Design the body of an ultrasonic probe that rides on a pipe beside a weld. It holds an acrylic wedge with four elements, to be potted in, and pitches in a sprung fork. Datum: the middle of the pitch axis, which runs across the pipe.

- Fork: inner faces at ±15 mm, web 4.5 mm above the axis. Two shoulder screws, M3 with 4 mm of thread, seat at ±14.8 mm. Pitch at least 6° each way, then stop on the web.
- Wedge: flange 47.5 × 19.5 × 1.5 mm, corners R4.25, its lower face 13.5 mm below the axis. Wedge and elements fit within 46 × 18 mm and rise to 2.9 mm below the axis.
- A wear shoe covers the underside, held by two M2.5 screws at ±11.9 mm, in line with the axis.
- Cable sleeve, 8.5 mm across: leaves at the rear, 17 mm from the axis on the side away from the weld, 7.25 mm below it.
- Wheels leave 26 mm of width near the weld; length is limited to 27 mm toward it and 29 mm away.
- 15 N down; wet gel. 60 a year.

Gel must not reach the elements, so the case is a cup, open underneath, where the bonded wedge closes it. I mill it from 6061-T6 bar and anodise it black.

The body is 50 × 22 mm. That leaves 2 mm walls round a 46 × 18 mm cavity and 2 mm to the wheels on each side. A rebate 0.8 mm wide and 1.5 mm deep takes the wedge's flange flush, with 0.05 mm all round for glue. The roof is 1.2 mm thick. Two 3 mm holes in it let potting in at one end and air out at the other.

The screws need more width than the body has. A bridge 7 mm long and 29.6 mm wide crosses the middle and takes both the pivots and the shoe's screws. All these threads are blind, so none opens a path to the cavity.

The bridge's top is 4.1 mm above the axis, 0.4 mm under the web. Its edges, 3.5 mm either side of the axis, meet the web at 7.1° of pitch, so no separate stop is needed.

The part in FreeCAD (millimetres):

```python
"""Left probe case. Origin: 17 mm below the middle of the pitch axis, at the level of the pipe's crown; the weld lies toward +x and the rear toward +y."""

import FreeCAD as App
import Part
from FreeCAD import Vector

PITCH = {2.5: 0.45, 3: 0.5, 4: 0.7, 5: 0.8, 6: 1, 12: 1, 15: 1}  # by thread size; this part uses M2.5 and M3
FORK_W = 33
FORK_T = 1.5
PIVOT_Z = 17
PIVOT_SCREW, PIVOT_THREAD = dict(d=4, length=2, m=3, thread=4, head_d=6, head_h=1.5), 5  # shoulder screws with low heads
PIVOT_W = FORK_W - 2 * FORK_T - 0.4  # of what lies between the fork's legs
CASE_L, CASE_W, CASE_Z, CASE_TOP, CASE_R = 50, 22, 3.5, 16, 2
BRIDGE_L, BRIDGE_TOP, BRIDGE_R, BRIDGE_CHAMFER = 7, 21.1, 3.5, 1.5  # takes the pivots; its top meets the fork at both ends of the pitch
CAVITY_L, CAVITY_W, CAVITY_TOP, CAVITY_R, CAVITY_LEDGE = 46, 18, 14.8, 3.5, 0.8
FILL_XS, FILL_D = (-18, 19), 3  # the potting goes in at one hole and the air out at the other
CABLE_X = 17
CABLE_Z = 9.75
BOOT_D = 8.5
WEDGE_LOW = 5
SHOE_SCREW_Y = 11.9
SHOE_THREAD = 5.5
UP = Vector(0, 0, 1)
REAR = Vector(0, 1, 0)


def block(length, width, low, top):
    return Part.makeBox(length, width, top - low, Vector(-length / 2, -width / 2, low))


def upright_edges(shape):
    return [e for e in shape.Edges if e.BoundBox.XLength < 0.01 and e.BoundBox.YLength < 0.01]


def rounded_block(length, width, low, top, r):
    box = block(length, width, low, top)
    return box.makeFillet(r, upright_edges(box))


def bore(at, into, d, depth):
    return Part.makeCylinder(d / 2, depth, at, into)


def core_depth(m, depth):
    """How deep the tap drill goes under a blind thread."""
    return depth + 2 * PITCH[m]


def blind_thread(at, into, m, depth):
    return [bore(at, into, m, depth), bore(at, into, m - PITCH[m], core_depth(m, depth))]


def pivot_threads(x):
    cuts = []
    for side in (-1, 1):
        cuts += blind_thread(Vector(x, side * PIVOT_W / 2, PIVOT_Z), Vector(0, -side, 0), PIVOT_SCREW["m"], PIVOT_THREAD)
    return cuts


def case_body():
    body = rounded_block(CASE_L, CASE_W, CASE_Z, CASE_TOP, CASE_R)
    body = body.fuse(block(BRIDGE_L, PIVOT_W, CASE_Z, CASE_TOP)).removeSplitter()
    corners = [
        e for e in upright_edges(body)
        if abs(e.CenterOfMass.x) < BRIDGE_L and abs(e.CenterOfMass.y) < CASE_W / 2 + 1
    ]
    return body.makeFillet(BRIDGE_R, corners)


def cavity(top, wider=0):
    return rounded_block(CAVITY_L + 2 * wider, CAVITY_W + 2 * wider, 0, top, CAVITY_R + wider)


side = -1

case = case_body().fuse(block(BRIDGE_L, PIVOT_W, CASE_TOP, BRIDGE_TOP)).removeSplitter()
top_edges = [e for e in case.Edges if e.BoundBox.ZMin > BRIDGE_TOP - 0.01 and e.BoundBox.YLength < 0.01]
case = case.makeChamfer(BRIDGE_CHAMFER, top_edges)

cuts = [cavity(CAVITY_TOP), cavity(WEDGE_LOW, CAVITY_LEDGE)]
for x in FILL_XS:
    cuts.append(bore(Vector(x, 0, CASE_Z), UP, FILL_D, CASE_TOP))
cuts.append(bore(Vector(CABLE_X, 0, CABLE_Z), REAR, BOOT_D, CASE_W))
cuts += pivot_threads(0)
for y in (-SHOE_SCREW_Y, SHOE_SCREW_Y):
    cuts += blind_thread(Vector(0, y, CASE_Z), UP, 2.5, SHOE_THREAD)
for tool in cuts:
    case = case.cut(tool)

if side < 0:
    case = case.mirror(Vector(0, 0, 0), Vector(1, 0, 0))

result = case
Part.show(result)
```
